Under the extraction cartridges in each rack, waste drips must be caught and led to a drain. Datum: the drain's centre on the rack floor's upper face; y back, z up.

- Drips fall anywhere within x ±28.5 and y -58.5 to 40.5. The lowest cartridge tips stand at z 105.
- Room: y -68 to 65, and a rack width of 90.
- The rack floor is 3.04 thick, with a 21.5 mm hole at the datum and two slots, 18 x 3 mm, at y ±40.
- The drain bush below has a mouth of 12.5 narrowing to 11, its top at z 1.5.
- Lifts out by hand for washing, and can't be put back wrongly.
- Organic solvents and water; must empty itself.
- 800 a year.

At 800 a year a deep thin-walled tub is worth a simple mould; milling it would turn nearly a litre of solid PP into chips. PP takes short contact with the solvents. The tub's wall is 2 mm, thinning to 1.7 mm in the floor beside the spigot; the ribs are 1.4 mm and the spigot's wall is 1.25 mm. The sides have 1 degree of draft, so the tub leaves the mould, which parts at the rim. The ribs, the keys, the spigot and its bore have half a degree: straight ones would drag in the mould, and the bore would grip its pin. All narrow downward, the bore too, as its pin leaves with the core.

The tub is 74 x 128 mm at the rim and 102 mm high, which brings it within 4 mm of the lowest cartridge tips and keeps splashes in. Its inside passes the outermost drips by 3.5 mm.

The floor is a flat funnel that falls 5 degrees toward a central spigot, 8.5 mm outside with a 6 mm bore. Underneath, its middle is level, 17 mm across. Inside, a level middle of that size would leave a ring 5.5 mm wide round the bore that holds back some waste, and the trough wouldn't quite empty itself. So the inside slopes on to the bore's edge, which lies 0.5 mm lower than such a middle would. The spigot ends inside the bush's mouth, so drops can't creep under the rack.

It stands on two thin ribs. A 16 mm key on each drops into the floor's slots. Keys and spigot are symmetrical, so the trough fits and drains either way round.

The part in CadQuery (millimetres):

```python
"""Trough."""

import math
import cadquery as cq

RACK_T = 3.04
TROUGH_W = 74
TROUGH_L = 128
TROUGH_H = 102
TROUGH_WALL = 2
TROUGH_DRAFT = 1
TROUGH_LOW, TROUGH_FALL, SPIGOT_D, SPIGOT_BORE = 2, 5, 8.5, 6  # the floor falls toward the spigot by this angle
TROUGH_RIBS, RIB_W, RIB_T, RIB_KEY = (-40, 40), 56, 1.4, 16


def drafted(d, z):
    """A diameter of the spigot at a height: full at the tub's underside, and narrowing downward by half the tub's draft."""
    return d - 2 * (TROUGH_LOW - z) * math.tan(math.radians(TROUGH_DRAFT / 2))


def turned(profile):
    """Revolves an outline of (diameter, z) about z."""
    return cq.Workplane("XZ").polyline([(d / 2, z) for d, z in profile]).close().revolve(360, (0, 0), (0, 1))


def trough_body(inset):
    """The trough's outside, or with an inset its room, from the rim down. The floor is a flat funnel.
    Underneath, its middle is level, 17 across; inside, it falls on into the bore."""
    slope = math.tan(math.radians(TROUGH_FALL))
    low, rise = TROUGH_LOW + inset, (TROUGH_L - SPIGOT_D) * slope
    middle = SPIGOT_BORE / 2 - 0.5 if inset else SPIGOT_D  # radius of the level middle; the room's lies within the bore
    lowest = low - (SPIGOT_D - middle) * slope
    rim = cq.Sketch().rect(TROUGH_W - 2 * inset, TROUGH_L - 2 * inset).vertices().fillet(6 - inset)
    funnel = turned([(0, lowest), (2 * middle, lowest), (2 * TROUGH_L, low + rise), (2 * TROUGH_L, TROUGH_H), (0, TROUGH_H)])
    return (
        cq.Workplane("XY", origin=(0, 0, TROUGH_H))
        .placeSketch(rim)
        .extrude(-TROUGH_H, taper=TROUGH_DRAFT)
        .intersect(funnel)
        .edges()
        .filter(lambda e: e.geomType() != "LINE" and low + 1 < e.Center().z < low + rise)
        .fillet(3.2 - inset)
    )


def make_trough():
    """It stands on two ribs, which key into the frame; it drains the same either way round."""
    floor, end = TROUGH_LOW + TROUGH_WALL, 0.2 - RACK_T  # keys and spigot end just above the rack floor's underside
    places = [(0, y) for y in TROUGH_RIBS]
    rib_h = 10
    spread = 2 * rib_h * math.tan(math.radians(TROUGH_DRAFT / 2))  # the ribs are full size at z = 0 and widen upward
    ribs = (
        cq.Workplane("XY", origin=(0, 0, rib_h))
        .pushPoints(places)
        .rect(RIB_W + spread, RIB_T + spread)
        .extrude(-rib_h, taper=TROUGH_DRAFT / 2)
    )
    keys = cq.Workplane("XY").pushPoints(places).rect(RIB_KEY, RIB_T).extrude(end, taper=TROUGH_DRAFT / 2)
    spigot = (
        turned([(0, TROUGH_LOW + 1), (SPIGOT_D + 4, TROUGH_LOW + 1), (SPIGOT_D + 4, TROUGH_LOW), (SPIGOT_D, TROUGH_LOW), (drafted(SPIGOT_D, end), end), (0, end)])
        .edges(cq.selectors.RadiusNthSelector(1))
        .fillet(1)
    )
    bore = turned([(0, -RACK_T), (drafted(SPIGOT_BORE, -RACK_T), -RACK_T), (drafted(SPIGOT_BORE, floor), floor), (0, floor)])
    return trough_body(0).union(ribs).union(keys).cut(trough_body(TROUGH_WALL)).union(spigot).cut(bore)


result = make_trough()
```
